Each of the twelve slots in a 230 V motor's stator needs insulation between copper and iron, 36,000 pieces a year. Sizes in mm from the motor's axis: the slot runs from 14.6, where it is 4.1 wide, to 22, where it is 8.1, with corners of 0.5 and 0.6. Its mouth toward the rotor is 2.5 wide, and the stack is 42 long.

A winding needle works through the mouth and needs 1.4 free. Afterwards a wedge, 3.3 wide and 0.5 thick, is pushed in lengthwise to close the slot from inside, and must not touch iron. At each end the wire turns over a support 2.5 above the stack. I want at least 2 mm along the insulation from wire to iron everywhere. The winding runs near 90 °C, with a cut-out at 130 °C, and is varnished at the end.

Copper needs all the room in the slot, so the liner is one strip of 0.25 mm film, aramid-faced polyester of class F, cut and folded hot to the slot's shape. A moulded liner would be thicker and cost wire.

The fold doesn't stop at the side walls. Two lips turn in over the backs of the tooth tips and leave 1.4 mm between them for the needle. They reach 0.55 mm past the iron at each side of the mouth, and the wedge lies on them. From wire to iron the way is then 0.5 down the wedge, 0.95 under it, 0.25 round the lip and 0.55 back: 2.25 mm.

At the ends the film stands 2.25 mm out of the stack, for the same distance, and stays just under the wire's support. That makes it 46.5 mm long.

CAD program (FreeCAD, mm):

```python
"""Slot liner. Its lips cover the backs of the tooth tips, and it stands out of the stack at both ends."""

import math
import FreeCAD as App
import Part
from FreeCAD import Vector

SLOTS = 12
SHEETS = 120
SHEET_T = 0.35
TOOTH_W = 3.6
SLOT_FROM = 14.6
SLOT_TO = 22
SLOT_R = 0.6
SLOT_TIP_R = 0.5
LINER_T = 0.25
LINER_OUT = 2.25
NEEDLE_LANE = 1.4
STACK = SHEETS * SHEET_T
LINER_LONG = STACK + 2 * LINER_OUT
SLOT_ANGLE = 360 / SLOTS


def slot_half_width(r, inset=0):
    """Half the width of a stator slot at r along its middle line."""
    half = math.radians(SLOT_ANGLE / 2)
    return r * math.tan(half) - (TOOTH_W / 2 + inset) / math.cos(half)


def slot_corners(inset=0):
    start, end = SLOT_FROM + inset, SLOT_TO - inset
    return [
        Vector(start, -slot_half_width(start, inset), 0),
        Vector(end, -slot_half_width(end, inset), 0),
        Vector(end, slot_half_width(end, inset), 0),
        Vector(start, slot_half_width(start, inset), 0),
    ]


def upright_edges(shape, x):
    return [e for e in shape.Edges
            if abs(e.Length - LINER_LONG) < 1e-5 and abs(e.CenterOfMass.x - x) < 1e-5]


def slot_prism(inset=0):
    """A stator slot along +x, from the backs of the tooth tips to its bottom."""
    corners = slot_corners(inset)
    slot = Part.Face(Part.makePolygon(corners + corners[:1])).extrude(Vector(0, 0, LINER_LONG))
    slot = slot.makeFillet(SLOT_R - inset, upright_edges(slot, SLOT_TO - inset))
    return slot.makeFillet(SLOT_TIP_R - inset, upright_edges(slot, SLOT_FROM + inset))


liner = slot_prism().cut(slot_prism(LINER_T))
lane = Part.makeBox(4 * LINER_T, NEEDLE_LANE, LINER_LONG,
                    Vector(SLOT_FROM - 2 * LINER_T, -NEEDLE_LANE / 2, 0))
liner = liner.cut(lane)

result = liner
Part.show(result)
```
